- Cushions one end of a lithium pouch battery in a small desk toy and stops it from sliding lengthwise. One pad at each end: 60,000 a year.
- Datum: middle of the battery's end face.
- That face is 5 mm wide and 30 mm tall, with its corners rounded R1.
- A fixed plastic surface lies 1.4 mm away. At one end it is flat. At the other it is a comb of eight ribs, each 1.1 mm wide, spread over 26 mm of height. An upright spine joins them along one side, and overlaps the edge of the face by 0.55 mm over its full height.
- The battery weighs 10 g and must come through a 1 m drop without a hard edge denting its pouch.
- It goes in by hand, with the pads already on it.

A pouch has no hard case, so the pad must be soft and spread its load. It is die cut from soft self-adhesive polyurethane foam, 2 mm thick. In the 1.4 mm gap it is squeezed by 30%, which holds the battery without play and leaves foam to give in a fall.

It is 5 mm wide, the full width of the end face, and 26 mm tall. That matches the height of the comb, so every rib presses on foam and none on the pouch, and it ends 2 mm short of the face at top and bottom. There only the spine faces bare pouch, and at rest the foam keeps it 1.4 mm off. The area is about 5 × 26 = 130 mm².

The foam can't take the whole of a 1 m fall onto a hard floor. The battery brings 0.01 × 9.81 × 1 = 0.098 J. To stop it within 1.4 mm, the pad would have to push back with 0.098 / 0.0014 = 70 N on average, or 70 / 130 = 0.54 N/mm² at the flat end. The comb backs less of the pad: 8 × 1.1 × 5 = 44 mm² with its ribs and 0.55 × (26 - 8 × 1.1) = 9 mm² with its spine between them, so there it takes 70 / 53 = 1.3 N/mm². Soft foam squeezed to half its thickness gives only about 0.1 N/mm², so it may be pressed nearly flat, and the ribs then bear on the pouch through a thin layer, while the spine comes just as near to the bare pouch above and below the pad. Whether they dent it is open: before the pads are ordered, drop the finished toy from 1 m with the comb's end of the battery down, and inspect the pouch.

The corners are R0.5, so they don't lift as the battery slides in. The same piece serves both ends.

CAD program (build123d, mm):

```python
"""Cell pad. One on each end of the cell: they cushion it, and hold it once the toy is closed."""

from build123d import *

FOAM_T = 2
FOAM_R = 0.5
CELL_T = 5
CELL_PAD_H = 26
UP = (0, 0, 1)


def oblong(plane, w, h, centre=(0, 0), r=0):
    with BuildSketch(plane) as sketch:
        with Locations(centre):
            RectangleRounded(w, h, r) if r else Rectangle(w, h)
    return sketch.sketch


w = CELL_T
h = CELL_PAD_H

with BuildPart() as pad:
    extrude(oblong(Plane.XY, w, h, r=FOAM_R), FOAM_T, UP)

result = pad.part
```
